Design the finger that stands on each sliding jaw block of a small gripper. Datum: the block's flat top, and the line through its two 3.4 mm screw holes, which are 39 mm apart. "Inward" is toward the object.

The block supports a foot 50 mm wide from 24 mm inward to 6 mm outward of that line, and over its middle 28 mm of width to 13.9 mm outward. M3 screws come up from below. The gripping face lies 13.8 mm inward of the line and takes a rubber pad, 22 mm wide narrowing to 18 mm, from 24 to 61 mm above the block. Users also want to attach their own fingertips.

Normal grip is 11 N, and each finger carries 2.5 N of payload. A jam at stall pushes outward with 190 N, 42 mm up. The block can tilt outward 0.56° in its guide, yet the pads should meet the object flat. 1,000 a year.

The jam gives 190 N × 42 mm = 8 N m at the foot. A solid finger would be heavy and would sink in the mould, so this is a shell of PA6-GF30 with 2 mm walls and ribs behind, drawn square to the gripping face. The flat seat and the two screw holes lie across that draw, so a slide from below forms them.

A central spine, 26 mm behind the gripping face at the foot and falling toward the tip, takes the bending. Its weakest section lies near the pad's lower end, 19.5 mm below the force. Alone it gives about 2 × 17² / 6 = 96 mm³ there, so 38 MPa. Four cross ribs hold the shell to it.

Under the spine a heel 14 mm wide reaches 12.2 mm outward of the screws. The finger tips about its end, and the two screws share 8 N m / 12.2 mm = 660 N. The flange alone ends at 4.2 mm and would nearly treble that. The nuts slide in from behind, over a 2 mm floor.

The gripping face leans inward 0.6°. The guide's tilt takes up 0.56°. Even if the spine's weakest section ran the whole height, the finger's own bending at 11 N would add only 11 × 42² / (2 × 6000 × 820) = 0.002 rad, or 0.11°. Together they give 0.56° to 0.67°, so the pads meet the object within 0.07° of flat. A lean of 0.8° would leave them at least 0.13° out, upper end first. Two hollow bosses low on the back hold other fingertips.

The model, in CadQuery:

```python
"""Finger, z up. The block's top lies at z = 39.3, the line through its screw holes at y = 53.8, and inward is -y."""

import math
import cadquery as cq

CLEAR = {2: 2.4, 2.5: 2.9, 3: 3.4}
NUT_AF = 5.5
BLOCK_SEAT = 39.3
WING_IN = 29.6
FINGER_SCREW = (19.5, 53.8)
FINGER_FACE, FINGER_PART, FINGER_BACK, FINGER_KNEE, FINGER_TIP, FINGER_WALL = 40, 44, 47.5, 62, 101.5, 2
FINGER_HALF = (15.5, 13.5, 10.5)  # at root, knee and tip
FINGER_FLANGE, FINGER_FLANGE_OUT, FINGER_FLANGE_HALF = 42.5, 58, 24.5
SPINE_ROOT, SPINE_END, FINGER_RIBS, FINGER_BOSS = 66, 93, (53.2, 66, 78.4, 89), (7, 47)
FINGER_HEEL, NUT_FLOOR = (7, 2.2), 2  # half width and height of the sole under the spine; what the nuts bear on
TOE_IN = 0.6  # degrees, which the guide's play and the finger's bending take up at the normal grip


def patch(x0, x1, y0, y1):
    """A rectangle's corners from its sides."""
    return [(x0, y0), (x1, y0), (x1, y1), (x0, y1)]


def both_sides(half):
    """A polygon's corners from those on the +x side."""
    return [*half, *[(-x, y) for x, y in half[::-1]]]


def inset_corners(corners, distance):
    """The corners of a counterclockwise polygon after all its sides move inward."""
    normals = []
    for a, b in zip(corners, [*corners[1:], corners[0]]):
        length = math.dist(a, b)
        normals.append(((a[1] - b[1]) / length, (b[0] - a[0]) / length))
    moved = []
    for (x, y), m, n in zip(corners, [normals[-1], *normals[:-1]], normals):
        scale = distance / (1 + m[0] * n[0] + m[1] * n[1])
        moved.append((x + scale * (m[0] + n[0]), y + scale * (m[1] + n[1])))
    return moved


def drafted(y, corners, depth, taper):
    """A block with the given x-z outline at y, narrowing over its depth along y (negative: inward)."""
    end = inset_corners(corners, abs(depth) * math.tan(math.radians(taper)))
    return (
        cq.Workplane("XZ", origin=(0, y, 0))
        .polyline(corners).close()
        .workplane(offset=-depth)
        .polyline(end).close()
        .loft(ruled=True)
    )


def drafted_pin(x, y, z, radius, depth, taper=0.6):
    """A round pin from y, narrowing over its depth along y (negative: inward)."""
    end = radius - abs(depth) * math.tan(math.radians(taper))
    return cq.Solid.makeCone(radius, end, abs(depth), cq.Vector(x, y, z), cq.Vector(0, math.copysign(1, depth), 0))


def wedge(plane, corners, thickness, depth, draft=0.6):
    """A rib: its side view on the plane, which lies in its middle; thickness at v = depth[0], thinning toward v = depth[1]."""
    thin = thickness / 2 - abs(depth[1] - depth[0]) * math.tan(math.radians(draft))
    end_view = cq.Plane(origin=plane.origin, xDir=plane.zDir, normal=plane.xDir * -1)
    section = (
        cq.Workplane(end_view)
        .polyline(both_sides([(thickness / 2, depth[0]), (thin, depth[1])])).close()
        .extrude(200, both=True)
    )
    return cq.Workplane(plane).polyline(corners).close().extrude(thickness, both=True).intersect(section)


def finger_front_view(inset=0.0):
    root, knee, tip = (half - inset for half in FINGER_HALF)
    top = FINGER_FLANGE if inset else BLOCK_SEAT - 2
    return both_sides([(root, top), (knee, FINGER_KNEE), (tip, FINGER_TIP - 2 - inset), (tip - 2, FINGER_TIP - inset)])


def behind_finger_face(depth, slope_depth):
    """All that lies so far behind the gripping face, and behind the slope below it."""
    lean = (110 - FINGER_KNEE) * math.tan(math.radians(TOE_IN))
    knee = BLOCK_SEAT + (FINGER_KNEE - BLOCK_SEAT) * (1 - (slope_depth - depth) / (FINGER_FACE - WING_IN))
    return (
        cq.Workplane("YZ")
        .polyline([
            (WING_IN + slope_depth, BLOCK_SEAT),
            (FINGER_FACE + depth, knee),
            (FINGER_FACE + depth - lean, 110),
            (80, 110),
            (80, BLOCK_SEAT),
        ])
        .close()
        .extrude(40, both=True)
    )


def finger_hollow():
    hollow = drafted(FINGER_BACK, finger_front_view(FINGER_WALL), WING_IN - FINGER_BACK, 0.6)
    return hollow.intersect(behind_finger_face(FINGER_WALL, 2 * FINGER_WALL + 0.4))


def spine(z):
    return SPINE_ROOT + (FINGER_BACK - SPINE_ROOT) * (z - BLOCK_SEAT) / (SPINE_END - BLOCK_SEAT)


def half_width(z):
    z0, z1, h0, h1 = (BLOCK_SEAT, FINGER_KNEE, *FINGER_HALF[:2]) if z < FINGER_KNEE else (FINGER_KNEE, FINGER_TIP, *FINGER_HALF[1:])
    return h0 + (h1 - h0) * (z - z0) / (z1 - z0)


finger = drafted(FINGER_PART, finger_front_view(), WING_IN - FINGER_PART, 1)
finger = finger.union(drafted(FINGER_PART, finger_front_view(), FINGER_BACK - FINGER_PART, 12))

# flange, with a channel for each nut, and the sole on which the spine's heel stands
sole = patch(-FINGER_HEEL[0], FINGER_HEEL[0], BLOCK_SEAT - 2, BLOCK_SEAT + FINGER_HEEL[1])
flange = patch(-FINGER_FLANGE_HALF, FINGER_FLANGE_HALF, BLOCK_SEAT - 2, FINGER_FLANGE)
finger = (
    finger
    .union(drafted(FINGER_PART, sole, SPINE_ROOT - FINGER_PART, 0.6))
    .union(drafted(FINGER_PART, flange, FINGER_FLANGE_OUT - FINGER_PART, 0.6))
    .intersect(behind_finger_face(0, 0))
    .cut(finger_hollow())
)

# recess in the slope
recess = drafted(
    WING_IN,
    both_sides([(FINGER_HALF[0] - 2.4, BLOCK_SEAT + 2), (FINGER_HALF[1] - 2.4, FINGER_KNEE - 1.5)]),
    FINGER_FACE - WING_IN,
    1,
).cut(behind_finger_face(0, FINGER_WALL))
finger = finger.cut(recess)

# spine, cross ribs and two bosses for other fingertips
flat = cq.Plane(origin=(0, 0, 0), xDir=(0, 0, 1), normal=(-1, 0, 0))
ribs = wedge(
    flat,
    [
        (BLOCK_SEAT, WING_IN),
        (FINGER_TIP - 1.5, WING_IN),
        (FINGER_TIP - 1.5, FINGER_BACK - 1),
        (SPINE_END, FINGER_BACK),
        (BLOCK_SEAT, SPINE_ROOT),
    ],
    2.4,
    (WING_IN, SPINE_ROOT),
)
for z in FINGER_RIBS:
    edge = half_width(z) - 1.5
    level = cq.Plane(origin=(0, 0, z), xDir=(1, 0, 0), normal=(0, 0, 1))
    corners = both_sides([(edge, WING_IN), (edge, FINGER_BACK - 0.3), (0.5, spine(z + 1))])
    ribs = ribs.union(wedge(level, corners, 1.8, (WING_IN, SPINE_ROOT)))
for x in (-FINGER_BOSS[0], FINGER_BOSS[0]):
    foot = patch(x - 1.4, x + 1.4, FINGER_FLANGE - 1, FINGER_BOSS[1])
    ribs = ribs.union(drafted_pin(x, WING_IN, FINGER_BOSS[1], 3.2, FINGER_BACK + 3.5 - WING_IN))
    ribs = ribs.union(drafted(WING_IN, foot, FINGER_BACK + 3 - WING_IN, 0.6))
finger = finger.union(ribs.intersect(behind_finger_face(1, FINGER_WALL + 1)))

for s in (-1, 1):
    x, y = s * FINGER_SCREW[0], FINGER_SCREW[1]
    channel = patch(x - NUT_AF / 2 - 0.12, x + NUT_AF / 2 + 0.12, BLOCK_SEAT + NUT_FLOOR - 0.04, FINGER_FLANGE + 2)
    screw_hole = cq.Workplane("XY", origin=(x, y, BLOCK_SEAT)).circle(CLEAR[3] / 2).extrude(NUT_FLOOR + 0.5)
    finger = (
        finger
        .cut(drafted_pin(s * FINGER_BOSS[0], FINGER_BACK + 3.5, FINGER_BOSS[1], 1.7, -12))
        .cut(drafted(FINGER_FLANGE_OUT, channel, -(FINGER_FLANGE_OUT - y + 3.4), 0.55))
        .cut(screw_hole)
    )

result = finger
```
